In a hand exoskeleton's thumb module, this part joins the linkage below to the servo housing and the hanger above. Origin: the lever's foot pivot; x outward, y to the wrist, z up, mm.

Its underside sits at z 2.38 on the pivot block, whose M2 screws come up from below at (0, 10) and (17, 22), with no access for nuts. From above it carries, at z 4.66:
- the servo housing, with M2 threads at (9, 8.5) and (66.3, 40.2)
- the hanger, with M2 threads at (−7, 34), (8, 34) and (−1, 50), and seats for 3 mm m6 dowels at (−6.5, 21.5) and (7.5, 50).

Screw heads must be flush below. The linkage's upper plates move at the same level. Their eyes, 4 mm in radius, turn about (0, 0) and (22.1, 11.7). The rocker's drive eye is at (35.1, 20.2) at the start of the stroke and moves toward −y; your edge should stop it about 3 degrees the other way. Two fixed parts also pass this level: a strut at x 57.5 to 64, whose back is at y 36, and the hanger's skirt at y 13 to 17.5, which reaches in to x −11.4.

The hanger joint takes 1.6 N m at stall, and 5 N m when the thumb presses hard. Twenty a year.

The levels leave 4.66 − 2.38 = 2.28 mm, so this is a flat plate of 2.28 mm 6061-T6. That is thick enough for M2 threads, which the pivot block's screws need because no nut can be reached.

At the hanger, the two dowels carry the moment and the three screws only hold the faces together. The dowels are 31.8 mm apart, so 5 N m puts 5000/31.8 = 157 N on each. Bearing stress in the plate is 157/(3 x 2.28) = 23 MPa. The dowel holes are reamed to 2.98 mm for a press fit.

The outline is cut back in front, round the links that share its level. It passes the foot pivot's eye with about 1.4 mm to spare and stands 0.7 mm from the drive eye at the start of the stroke, so the rocker lands on it about 3 degrees further back. It clears the strut by 0.2 mm and the hanger's skirt by 0.4 mm. A long arm reaches out to the housing's far screw. All five clearance holes are countersunk from below. A window of 11 x 12 mm saves weight between the fixings.

The part in build123d (millimetres):

```python
"""Chassis. Carries the thumb's pivot block below and the hanger and the servo housing (collar) above; drawn from below, where the screws go in: x is mirrored, and z runs down from the upper face."""

from build123d import *

plate_t = 2.28
pin_hole = 1.98
pin_lead = 0.2
dowel_hole = 2.98
m2_clear = 2.2
m2_sink = 4.5
block_holes = [(10, 0), (22, 17)]
chassis_outline = [
    (-11, 6), (4, 5.2), (12.5, 5.2), (13, 12.6), (21, 17.6), (36, 26.2), (55, 36.2), (70.5, 36.2), (70.5, 44.5),
    (50, 44), (24, 35), (16, 40), (12, 54.5), (-5, 54.5), (-11, 38),
]
chassis_window = (5, 20.5, 11, 12)
collar_leg = (9, 8.5)
post_screw = (66.3, 40.2)
hanger_dowels, hanger_screws = [(-6.5, 21.5), (7.5, 50)], [(-7, 34), (8, 34), (-1, 50)]


def rounded(corners, radius):
    """A polygon with all its corners rounded."""
    with BuildSketch() as shape:
        Polygon(*corners, align=None)
        fillet(shape.vertices(), radius)
    return shape.sketch


def facing(origin, normal):
    return Plane(origin=origin, z_dir=normal)


def drilled_plate(shape, thickness, pins=(), sunk=(), clear=(), tapped=(), dowels=()):
    with BuildPart() as plate:
        extrude(shape, thickness, dir=(0, 0, 1))
        with Locations((0, 0, thickness)):
            for spots, d in ((clear, m2_clear), (tapped, 2)):
                for spot in spots:
                    with Locations(spot):
                        Hole(d / 2)
            for spot in sunk:
                with Locations(spot):
                    CounterSinkHole(m2_clear / 2, m2_sink / 2, counter_sink_angle=90)
        for spots, d in ((pins, pin_hole), (dowels, dowel_hole)):
            for spot in spots:
                with Locations(facing(spot, (0, 0, -1))):
                    CounterSinkHole(d / 2, d / 2 + pin_lead, counter_sink_angle=90)
    return plate.part


thumb_blocks = [(y, x) for x, y in block_holes]

from_above = (chassis_outline[::-1], [collar_leg, post_screw, *hanger_screws], thumb_blocks, hanger_dowels)
outside, sunk, tapped, dowels = ([(-x, y) for x, y in spots] for spots in from_above)
with BuildSketch() as shape:
    add(rounded(outside, 2))
    with Locations((-chassis_window[0], chassis_window[1])):
        RectangleRounded(*chassis_window[2:], 2, mode=Mode.SUBTRACT)

result = drilled_plate(shape.sketch, plate_t, sunk=sunk, tapped=tapped, dowels=dowels)
```
